This gear takes the drive from a powder feeder's stirrer shaft to its paddles, at 60 rpm. It meshes at 130 mm centres with an aluminium bronze gear of module 2 and 80 teeth, in a room 10 mm high. The shaft is 24.95 mm with two flats 19.95 mm apart, and the gear must slip on and off it for cleaning. A safety coupling limits the torque to 40 N·m. Powder and wash water may get in. The press has two feeders, so 120 gears are needed a year.

Centres of 130 mm with 80 teeth of module 2 leave 50 teeth. The gear is 9.6 mm wide, which leaves 0.2 mm free above and below it in the room. But nothing on the shaft's flats holds it up: with a plain lower face it would sink those 0.2 mm and rub on the floor. So that face has a recess 60 mm across and 0.8 mm deep round the bore, for a loose acetal washer of 59 x 26 x 1 mm, which keeps the gear 0.2 mm off the floor. One washer goes with each gear. It is laid in the room first and centred by eye through the gear's bore, and the shaft goes in last.

At 40 N·m the tooth force is 40 / 0.05 = 800 N, and the bending stress about 800 / (9.6 x 2 x 0.41) = 100 MPa. The bore is harder worked: 25 mm round with flats 20 mm apart, it drives on the corners of the flats at about 120 MPa, as the recess leaves 8.8 mm of their length.

Stainless 420 resists the washing and can be hardened, which suits both the flats and a bronze mate. The blank is turned, with the recess deeper by the grinding stock, and hobbed, the bore broached, and after hardening both faces are ground, as they run close to the walls.

CAD program (FreeCAD, mm):

```python
"""Stirrer gear."""

import math
import FreeCAD as App
import Part
from FreeCAD import Vector


def polar(radius, angle, z=0):
    return Vector(radius * math.cos(math.radians(angle)), radius * math.sin(math.radians(angle)), z)


GEAR_FLOOR_Z, GEAR_TOP_Z = 25, 35  # floor of gear room, top of gear plate
FEEDER_MODULE = 2
STIRRER_TEETH = 50


def gear_outline(module, teeth, backlash, z=0):
    """Involute teeth of 20 degrees, one of them on +x."""
    radius, pressure = module * teeth / 2, math.radians(20)
    base, root, tip = radius * math.cos(pressure), radius - 1.25 * module, radius + module

    def half_tooth(r):
        roll = math.acos(min(base / r, 1))
        return math.degrees(math.pi / 2 / teeth - backlash / 2 / radius + math.tan(pressure) - pressure - math.tan(roll) + roll)

    def flank(middle, side):
        curve = Part.BSplineCurve()
        curve.interpolate([polar(r, middle + side * half_tooth(r), z) for r in radii])
        return curve.toShape()

    def foot_line(middle, side):
        angle = middle + side * half_tooth(foot)
        return Part.makeLine(polar(root, angle, z), polar(foot, angle, z))

    def arc(r, angles):
        return Part.Arc(*[polar(r, angle, z) for angle in angles]).toShape()

    foot = max(base, root)
    radii = [foot + (tip - foot) * part for part in (0, 0.15, 0.4, 0.7, 1)]
    step = 360 / teeth
    edges = []
    for k in range(teeth):
        middle = 360 * k / teeth
        if foot > root:
            edges.append(foot_line(middle, -1))
        edges.append(flank(middle, -1))
        edges.append(arc(tip, [middle + side * half_tooth(tip) for side in (-1, 0, 1)]))
        edges.append(flank(middle, 1))
        if foot > root:
            edges.append(foot_line(middle, 1))
        edges.append(arc(root, [middle + angle for angle in (half_tooth(foot), step / 2, step - half_tooth(foot))]))
    return Part.Face(Part.Wire(edges))


FEEDER_GEAR_Z = (GEAR_FLOOR_Z + 0.2, GEAR_TOP_Z - 0.2)
FEEDER_BUSHES = {"Stirrer": (25, 30, 5)}  # bore, seat, length
GEAR_FLATS = 20
RECESS_D, WASHER_T = 60, 1  # a loose acetal washer on the room's floor carries the gear

outline = gear_outline(FEEDER_MODULE, STIRRER_TEETH, 0.08 * FEEDER_MODULE, z=FEEDER_GEAR_Z[0])
gear = outline.extrude(Vector(0, 0, FEEDER_GEAR_Z[1] - FEEDER_GEAR_Z[0]))

height = GEAR_TOP_Z - GEAR_FLOOR_Z
bore = Part.makeCylinder(FEEDER_BUSHES["Stirrer"][0] / 2, height, Vector(0, 0, GEAR_FLOOR_Z))
flats = Part.makeBox(GEAR_FLATS, 30, height, Vector(-GEAR_FLATS / 2, -15, GEAR_FLOOR_Z))
gear = gear.cut(bore.common(flats))  # two flats drive it
gear = gear.cut(Part.makeCylinder(RECESS_D / 2, WASHER_T, Vector(0, 0, GEAR_FLOOR_Z)))  # 0.8 deep in the lower face

result = gear
Part.show(result)
```
